A lamp sits on the plastic starboard arm of a rover's camera tower. This part takes its heat, up to 3.7 W for long periods, down to the tower's aluminium floor. Datum: the pan axis at deck level; x to port, y aft, z up, in mm.
- The lamp's back lies on this part in a window 12.3 wide (along x) by 10.3, centred at (-46, -24.9, 111.3). It faces forward, 38 degrees above level.
- The floor's top is at z = 3.5. A soft thermal pad, 14 by 20 (x by y), lies on it at (-41, -17.4) and works at 1.4 thick.
- Wires cross the arm along y = 0, z = 88; keep 7 clear round them.
- Below z = 40, stay outboard of x = -33 and ahead of y = -6, where a circuit board rises past.
- From z = 60 to 88, the arm is hollow from x = -55 to -38 and y = -30 to 30; higher up, it is hollow within 30 of the wires' line.
- 80 a year.

The heat has over 100 mm to travel, so conductivity picks the metal. Pure 1050 conducts about 220 W/m K, against some 140 for 5052, and it bends easily. I laser-cut it from 2 mm sheet and bend it twice, both times to the same side, with an inside radius of 2.

The upper foot, 12 by 10, fills the window with 0.15 to spare on each side for potting. The lower sole, 18 by 20, covers the pad. Between them a blade 53 wide sheds part of the heat inside the arm. A slot 17 wide, open at the top, lets the wires through.

Below the blade a leg 20 wide runs down to the sole, ahead of the board. If all 3.7 W went down its last 40 mm, it would drop 3.7 x 0.04 / (220 x 0.00004) = 17 K. Black anodising helps the blade to radiate.

CAD program (build123d, mm):

```python
"""Right arm fin. The origin is the brief's (-52, -24.9, 111.3), in the plane of the upper foot's outer face;
x runs aft and 38 degrees down, y aft and 52 degrees up, and z along the brief's x."""

from math import cos, radians, sin
from build123d import *

THERMAL_GAP = 1.4
FOOT_Z = 1
TILT_Z = 88
SEAT_X = 47
SEAT_RISE = 38
SEAT_OUT = 34
FLOOR_T = 2.5
FLOOR_Z = FOOT_Z + FLOOR_T
EMITTERS_AT = 3
FIN_T, FIN_BEND_R, FIN_TONGUE, FIN_FOOT, FIN_NECK = 2, 2, 10, 12, 4.5
ARM_FIN = [(-2.5, 16), (-2.5, 66), (50.5, 66), (50.5, 16), (32.5, 8), (32.5, 48), (15.5, 48), (15.5, 5)]  # aft, down; a U round the tilt axis
ARM_FIN_OUT = 5
FIN_LEG_W, FIN_SOLE = 20, 18  # an arm fin's leg, which stands on the tower's floor


def facing(origin, z_dir, x_dir=None):
    return Plane(origin, x_dir=x_dir, z_dir=z_dir).location


ARM_LAMPS = [Pos(s * SEAT_X, 0, TILT_Z) * Rot(90 - SEAT_RISE, 0, 0) * Pos(0, 0, SEAT_OUT) * Rot(0, 0, 90) for s in (1, -1)]
ARM_FINS = [lamp * facing((EMITTERS_AT, -s * ARM_FIN_OUT, 0), (0, -1, 0), (0, 0, -1)) for s, lamp in zip((1, -1), ARM_LAMPS)]
ARM_SOLE = Rot(0, 0, 90 + SEAT_RISE) * Pos(FLOOR_Z + THERMAL_GAP - ARM_FINS[0].position.Z, -ARM_FIN[0][0] - FIN_LEG_W / 2)  # in the fin's plane; its x runs up the leg


def section(points, plane=Plane.XZ):
    """A flat face, bounded by straight lines through the points."""
    with BuildSketch(plane) as sketch:
        with BuildLine():
            Polyline(*points, close=True)
        make_face()
    return sketch.sketch


def fin_outline(blade, start, sole=None):
    """The blade, with its tongue from x = start, and an arm fin's leg from sole upward."""
    with BuildSketch() as outline:
        Polygon((start, FIN_TONGUE / 2), (start, -FIN_TONGUE / 2), (FIN_NECK, -FIN_TONGUE / 2), *blade, align=None)
        fillet(vertices().filter_by(lambda v: v.X > 2 * FIN_NECK), 5)
        if sole is not None:
            with Locations(ARM_SOLE * Pos(sole, 0)):
                Rectangle(50 - sole, FIN_LEG_W, align=(Align.MIN, Align.CENTER))
    return outline.sketch


def fin_foot(length, width, hand):
    """A bent foot, whose outer face is x = 0."""
    with BuildPart() as foot:
        with BuildSketch(Plane.XZ):
            add(section([(0, 0), (FIN_NECK, 0), (FIN_NECK, hand * FIN_T), (FIN_T, hand * FIN_T), (FIN_T, hand * length), (0, hand * length)], Plane.XY))
            fillet(vertices().sort_by_distance((0, 0))[0], FIN_BEND_R + FIN_T)
            fillet(vertices().sort_by_distance((FIN_T, hand * FIN_T))[0], FIN_BEND_R)
        extrude(amount=width / 2, both=True)
    return foot.part


ARM_BLADE = [(aft * cos(radians(SEAT_RISE)) + down * sin(radians(SEAT_RISE)), aft * sin(radians(SEAT_RISE)) - down * cos(radians(SEAT_RISE))) for aft, down in ARM_FIN] + [(FIN_NECK, FIN_TONGUE / 2)]
blade = ARM_BLADE
hand = 1
leg = True

with BuildPart() as fin:
    extrude(fin_outline(blade, FIN_NECK - 0.1, FIN_NECK - 0.1 if leg else None), amount=FIN_T, dir=(0, 0, hand))
    add(fin_foot(FIN_FOOT, FIN_TONGUE, hand))
    if leg:
        add(ARM_SOLE * fin_foot(FIN_SOLE, FIN_LEG_W, hand))

result = fin.part
```
